When a mower's deck is taken off in the workshop, a hoist hook has to catch it from above. The deck with its frame weighs about 80 kg.

What is there: a bent steel strap, 3 mm thick, bolted over a cross tube. Its top is flat for 24 mm fore and aft and 50 mm across, and lies 68 mm above the deck. The middle of that flat is the datum. The strap's front face is 18 mm ahead of it.

What is needed:
- room for a hook up to 25 mm thick, ahead of the strap;
- 785 N in a slow, straight lift, upward at the far end of the eye;
- no sharp edges near cables;
- outdoor life with wet grass;
- 250 a year.

A bent rod makes a bow without edges and needs only a simple bending tool. Its two cut ends face the cables behind the strap. Left square, they would turn sharp rims toward them, so each gets a 1 mm chamfer all round before it is welded. I use 10 mm round rod in S355, bent to a U and welded flat on the strap.

The legs lie 40 mm apart, inside the strap's 50 mm width, and leave 30 mm clear between them for the hook. They run back over the flat to 12 mm behind its middle, so each has about 23 mm of weld ahead of its chamfer. The bow stands ahead of the strap with about 43 mm of free depth. Both bends have a 16 mm radius on the rod's centre.

The lift bends the legs where they leave the flat: 785 N × 54 mm over two legs is 21 N m each, or 216 MPa. Mild steel would be near yield. S355 leaves a factor of 1.6, which is enough for a slow lift but not for jerks.

The eye alone doesn't give a straight lift. The centre of gravity of the deck with its frame lies about 140 mm ahead of the bow and only about 90 mm below it, so on one hook the deck would tip nose down by more than 45°. So I hang it on two slings that meet on the hoist's hook: one hooked into the eye, the other round the middle of the frame's front bar, 580 mm ahead of the bow. The eye's sling is 1.1 m long. The front one is a chain with a shortening hook, on a webbing loop round the bar, because the bar's height changes by 90 mm with the cutting height. It is set to between 1.1 and 1.2 m, until the deck hangs level just off the floor. The frame's height pins stay in.

The hoist's hook then stands over the centre of gravity, about 1.09 m above the eye. The eye's sling leans forward by about 7° and pulls with 785 N × 440 / 580 / cos 7° = 600 N, less than the 785 N above; the front one pulls with about 200 N. With the hoist's own hook in the eye, a sling to the front couldn't level the deck. Both are plain workshop slings for at least 100 kg each. The manual gives their lengths and forbids a lift on the eye alone.

Zinc plating follows after the eye is welded to its strap.

The part in CadQuery (millimetres):

```python
"""Lifting eye, for the rear one of two slings: on the eye alone the deck would tip nose down."""

import cadquery as cq

EYE_D, EYE_BEND = 10, 16
EYE_FRONT, EYE_BACK, EYE_Y = 12, -66, 20


def make_lifting_eye():
    path = (
        cq.Workplane("XY", origin=(0, 0, EYE_D / 2))
        .moveTo(EYE_FRONT, EYE_Y)
        .lineTo(EYE_BACK + EYE_BEND, EYE_Y)
        .tangentArcPoint((EYE_BACK, EYE_Y - EYE_BEND), relative=False)
        .lineTo(EYE_BACK, -EYE_Y + EYE_BEND)
        .tangentArcPoint((EYE_BACK + EYE_BEND, -EYE_Y), relative=False)
        .lineTo(EYE_FRONT, -EYE_Y)
    )
    return (
        cq.Workplane("YZ", origin=(EYE_FRONT, EYE_Y, EYE_D / 2))
        .circle(EYE_D / 2)
        .sweep(path)
        .faces(">X")
        .edges()
        .chamfer(1)  # the cut ends face the deck's cables
    )


result = make_lifting_eye()
```
